A tiny motor drives a toy car through one pair of gears, and this is the small one. Distances are from the motor's front face.

The shaft is 0.8 mm, knurled to 0.86 mm, and ends at 4 mm. A bearing boss round it stands 0.5 mm proud; don't rub on it. The pinion is pressed on from the shaft's end.

The mating gear is acetal: 36 teeth, module 0.3, 20 degrees, profile shift -0.45, 11.19 mm over its tips, 9.69 mm at its root, thinned by 0.12 mm for backlash. Its teeth are 2 mm wide, centred at 2.5 mm, and can wander 0.45 mm either way. Centres are 6.6 ±0.12 mm, and the ratio must be 4.5:1.

It turns at about 4,100 rpm, dry, with 0.056 mN m at most. 50,000 a year.

A ratio of 4.5 against 36 teeth leaves 8 teeth here. So few would be badly undercut at 20 degrees, so the profile is shifted outward by 0.45, which thickens the roots and matches the gear's shift at 6.6 mm centres.

The tips are 3.21 mm across, 0.15 mm short of the gear's root. The tooth roots are relieved by 0.05 mm, so that the gear's tips pass.

The bore is 0.77 mm, tight on the plain shaft, and the knurl bites into it. About 0.47 mm of wall remains between bore and tooth root. PA6 is tough enough to be pressed on with so little, and it runs dry on acetal. Injection moulding forms all the teeth in one mould half.

At 3 mm wide and 1 mm off the motor, it ends flush with the shaft and covers the gear's teeth through all their wander. A 0.15 mm chamfer leads the shaft in.

The model, in CadQuery:

```python
"""Pinion. Its axis is z; z = 0 is the end toward the motor, 1 mm from the motor's front face."""

from math import acos, cos, pi, radians, sin, tan
import cadquery as cq

MODULE = 0.3
PINION_TEETH = 8
SHIFT = 0.45
PRESSURE_ANGLE = 20
PINION_ADDENDUM = 0.9
TOOTH_DEPTH = 2.5
ROOT_RELIEF = 0.05
MOTOR_SHAFT = 0.8
PINION_GRIP = 0.03
PINION_W = 3


def spur(teeth, shift, addendum, thinned=0.0, relief=0.0):
    """Involute teeth; one of them points along x."""
    alpha, pitch_r = radians(PRESSURE_ANGLE), MODULE * teeth / 2
    base_r, tip_r = pitch_r * cos(alpha), pitch_r + MODULE * (addendum + shift)
    root_r = tip_r - MODULE * TOOTH_DEPTH
    thick = MODULE * (pi / 2 + 2 * shift * tan(alpha)) - thinned

    def flank(r):
        turn = acos(min(base_r / r, 1))
        return thick / (2 * pitch_r) + tan(alpha) - alpha - tan(turn) + turn

    def polar(r, angle):
        return r * cos(angle), r * sin(angle)

    start = max(base_r, root_r)
    foot = flank(start) - relief / root_r
    radii = [start + (tip_r - start) * (k / 4) ** 1.5 for k in range(5)]
    face = cq.Workplane("XY").moveTo(*polar(root_r, -foot))
    for k in range(teeth):
        middle, gap = 2 * pi * k / teeth, 2 * pi / teeth
        if start > root_r:
            face = face.lineTo(*polar(start, middle - flank(start)))
        face = (
            face.spline([polar(r, middle - flank(r)) for r in radii[1:]], includeCurrent=True)
            .threePointArc(polar(tip_r, middle), polar(tip_r, middle + flank(tip_r)))
            .spline([polar(r, middle + flank(r)) for r in radii[-2::-1]], includeCurrent=True)
        )
        if start > root_r:
            face = face.lineTo(*polar(root_r, middle + foot))
        face = face.threePointArc(polar(root_r, middle + gap / 2), polar(root_r, middle + gap - foot))
    return face.close()


pinion = (
    spur(PINION_TEETH, SHIFT, PINION_ADDENDUM, relief=ROOT_RELIEF)
    .extrude(PINION_W)
    .faces(">Z")
    .workplane(origin=(0, 0, PINION_W))
    .hole(MOTOR_SHAFT - PINION_GRIP)
    .faces("<Z")
    .edges(cq.selectors.RadiusNthSelector(0))
    .chamfer(0.15)
)

result = pinion
```
